- This part carries and turns the table of a welding positioner, and lets 50 mm pipe through its middle.
- Datum: the face under the table, measured downwards in mm.
- Table: recess 108.1 across and 1.5 deep, four M6 screws on a 95 circle.
- Gear: bore 75.08, from 29.5 to 43.5, pushed up against a shoulder; key 5 x 5 x 12.
- Spacer to 45.5. Two bearings, 75 x 95 x 10, start at 45.5 and 79.5; their inner rings are pressed on from below, with a loose sleeve between. A second spacer ends at 91.5.
- A 75 x 2.5 circlip (groove 72 x 2.65) closes the stack.
- Loads: 27 N m from the gear, 38 for a second; 20 kg held 110 above the datum with the axis level.
- Spatter and dust from above. 1,000 a year.

Everything sits on one axis, so the spindle is turned from C45 tube, with both bearing seats cut in one pass. The bearings fix 75 mm outside. A 65 mm bore passes the pipe and leaves a 5 mm wall there, 3.5 mm under the circlip groove and 2 mm under the keyway.

Bending is small. The load acts 160 mm from the upper bearing: 31 N m / 18,050 mm³ = 1.7 MPa. The key matters more. At 38 N m it carries about 1 kN. Of its 5 mm height, 3 mm sit in the spindle and only 2 mm in the gear, so the gear's side governs: 2 x 7 mm of straight flank, or 72 MPa, still light for C45.

The seats are 75.01 mm for a press fit. Between them the shaft drops to 74.7 mm, so the upper bearing is pressed only over its own seat once it has passed the lower one.

Above the gear, an 80 mm neck forms the shoulder. The 108 mm flange centres the table, and its 10 mm thickness gives the M6 screws full thread.

The part in CadQuery (millimetres):

```python
"""Spindle. z points up; the brief's datum, the face under the table, is at z = 89.5."""

import math
import cadquery as cq

LEAD_IN = 0.5
CRADLE_TOP = 38
BEARING_D = 75
BEARING_B = 10
BEARING_SPAN = 34
SPINDLE_D = BEARING_D + 0.01
RELIEF_ON_SPINDLE = BEARING_D - 0.3
BOSS_FLANGE_T = 6
BOSS_TOP = CRADLE_TOP + BOSS_FLANGE_T
BOSS_L = BEARING_SPAN + BEARING_B
BOSS_BOTTOM = BOSS_TOP - BOSS_L
SPACER = (BEARING_D + 0.3, 82, 2)  # keeps the gear and the circlip's lugs off the outer rings: bore, outside, thickness
SLEEVE = (SPACER[0], 80, BEARING_SPAN - BEARING_B)  # between the inner rings
GEAR_B = 12
GEAR_RECESS_H = 4
GEAR_HUB_H = 6
GEAR_Z = BOSS_TOP + SPACER[2] - GEAR_RECESS_H
GEAR_SHOULDER = GEAR_Z + GEAR_B + GEAR_HUB_H
GEAR_KEY = (5, 12, 3)
GEAR_KEY_Z = GEAR_SHOULDER - 7.5
SPINDLE_NECK_D, SPINDLE_FLANGE_D, SPINDLE_FLANGE_T, SPINDLE_END = 80, 108, 10, BOSS_BOTTOM - 10
CLIP_GROOVE_D = 72
CLIP_GROOVE_W = 2.65
CLIP_Z = BOSS_BOTTOM - SPACER[2] - 0.1
TABLE_T = 11
TABLE_FACE = 99
BORE_D = 65
TABLE_UNDER = TABLE_FACE - TABLE_T
RECESS_DEPTH = 1.5
SPINDLE_TOP = TABLE_UNDER + RECESS_DEPTH
HUB_PCD, HUB_ANGLE = 95, 30
HUB_BOLTS = [(HUB_PCD / 2 * math.cos(math.radians(HUB_ANGLE + a)), HUB_PCD / 2 * math.sin(math.radians(HUB_ANGLE + a))) for a in range(0, 360, 90)]


def key_seat(key, shaft_d, z):
    """The pocket of a parallel key in the +x side of a shaft along z."""
    width, length, depth = key
    return (
        cq.Workplane("YZ")
        .workplane(offset=shaft_d / 2 - depth)
        .center(0, z)
        .slot2D(length, width, 90)
        .extrude(width)
    )


top_plane = cq.Workplane("XY", origin=(0, 0, SPINDLE_TOP))

spindle = (
    top_plane.circle(SPINDLE_FLANGE_D / 2).extrude(-SPINDLE_FLANGE_T)
    .union(top_plane.circle(SPINDLE_NECK_D / 2).extrude(GEAR_SHOULDER - SPINDLE_TOP))
    .union(top_plane.circle(SPINDLE_D / 2).extrude(SPINDLE_END - SPINDLE_TOP))  # for 6815 bearings
    .cut(top_plane.circle(BORE_D / 2).extrude(SPINDLE_END - SPINDLE_TOP))
    .faces("<Z or >Z")
    .edges()
    .chamfer(LEAD_IN)
)

for top, root, wide in ((CLIP_Z, CLIP_GROOVE_D, CLIP_GROOVE_W), (BOSS_TOP - BEARING_B, RELIEF_ON_SPINDLE, SLEEVE[2])):
    groove = (
        cq.Workplane("XY", origin=(0, 0, top))
        .circle(BEARING_D / 2 + 1)
        .circle(root / 2)
        .extrude(-wide)
    )
    spindle = spindle.cut(groove)

spindle = spindle.cut(key_seat(GEAR_KEY, BEARING_D, GEAR_KEY_Z))
spindle = spindle.cut(top_plane.pushPoints(HUB_BOLTS).circle(6 / 2).extrude(-SPINDLE_FLANGE_T))  # M6

result = spindle
```
